- Removable cover over the open winch bay at the front of a cargo carrier's deck, level with the deck.
- Datum: rear face of the front tube, on the centre line. Side tubes stand at ±290 mm; the next lid begins 252 mm behind the datum. Sloping corner tubes cut off the bay's front corners, from ±281 mm at the datum to 8 mm behind it at the side tubes.
- Four M6 anchor points, 41 and 214 mm behind the datum at ±266, their faces 17 mm below the deck surface. Screw heads must stay below the surface. Separate cups, 26 mm across and 14 high, with a 22 mm bore and a 3 mm floor, are welded under the sheet and stand on the anchor points.
- A ledge 16 mm deep supports the front edge.
- The winch's top is 32 mm below the deck surface, and its open drum 36 mm.
- Carries loose gear up to 20 kg; heavy cargo stands elsewhere. Rain and mud pass through to drains below.
- 30 a year.

A slotted steel sheet suits a bay that is wet anyway. It is laser cut from 3 mm S235, 243 × 572 mm, which leaves 4 mm at the front and sides and 5 at the rear, so it lifts out when dirty.

Twenty-four slots of 58 × 7.5 mm let water and mud through. They cost strength: across one row, 243 − 3 × 58 = 69 mm of sheet remains. With 200 N spread over the 532 mm between anchors, and no help from the ledge, that section sees 13.3 N m on 104 mm³, or 128 MPa. S235 bears that, but not heavy cargo.

The slots are narrow to keep fingers from the winch. Through a slot of 20 mm a finger reaches its open drum, 36 mm below the deck surface, where ISO 13857 asks for 120 mm. For slots of up to 8 mm, 20 mm of distance is enough; 7.5 mm leaves the laser its tolerance. They give a hand no hold, so the sheet is lifted with the 5 mm key of its M6 screws, hooked under the edge of a slot.

Four 22 mm holes lie over the anchors. They let the screw heads sit in recessed seats under the sheet, out of reach of cargo and straps. The front corners have a 25 mm radius and the rear ones 4 mm.

The part in CadQuery (millimetres):

```python
"""Hatch.

x runs forward from the carrier's middle, so the brief's datum lies at x = 725 (BAY_FRONT); y runs to the left.
z = 0 is the sheet's underside, 3 below the deck surface.
"""

import cadquery as cq

SIDES = (-1, 1)  # right, left
SHEET = 3
NOSE = 750
TUBE_W = 25
BAY_FRONT = NOSE - TUBE_W
SLOT_L, SLOT_W, SLOT_PITCH = 58, 7.5, 78  # no wider than 8, to keep fingers from the winch's drum
LID_HALF = 286
LID_GAP = 4
HATCH = (478, BAY_FRONT - LID_GAP)
HATCH_R, HATCH_HOLE, HATCH_HOLES = 25, 22, [(x, s * 266) for x in (511, 684) for s in SIDES]
HATCH_SLOT_X, HATCH_ROWS = 520, (34, 77, 120, 186)

outline = (
    cq.Workplane("XY", origin=(HATCH[0], 0, 0))
    .box(HATCH[1] - HATCH[0], 2 * LID_HALF, SHEET, centered=(False, True, False))
    .edges("|Z and >X")
    .fillet(HATCH_R)
    .edges("|Z and <X")
    .fillet(4)
)

slots = (
    cq.Workplane("XY")
    .pushPoints([(HATCH_SLOT_X + k * SLOT_PITCH, s * y) for k in range(3) for y in HATCH_ROWS for s in SIDES])
    .slot2D(SLOT_L, SLOT_W)
    .extrude(SHEET)
)
holes = cq.Workplane("XY").pushPoints(HATCH_HOLES).circle(HATCH_HOLE / 2).extrude(SHEET)

result = outline.cut(slots).cut(holes)
```
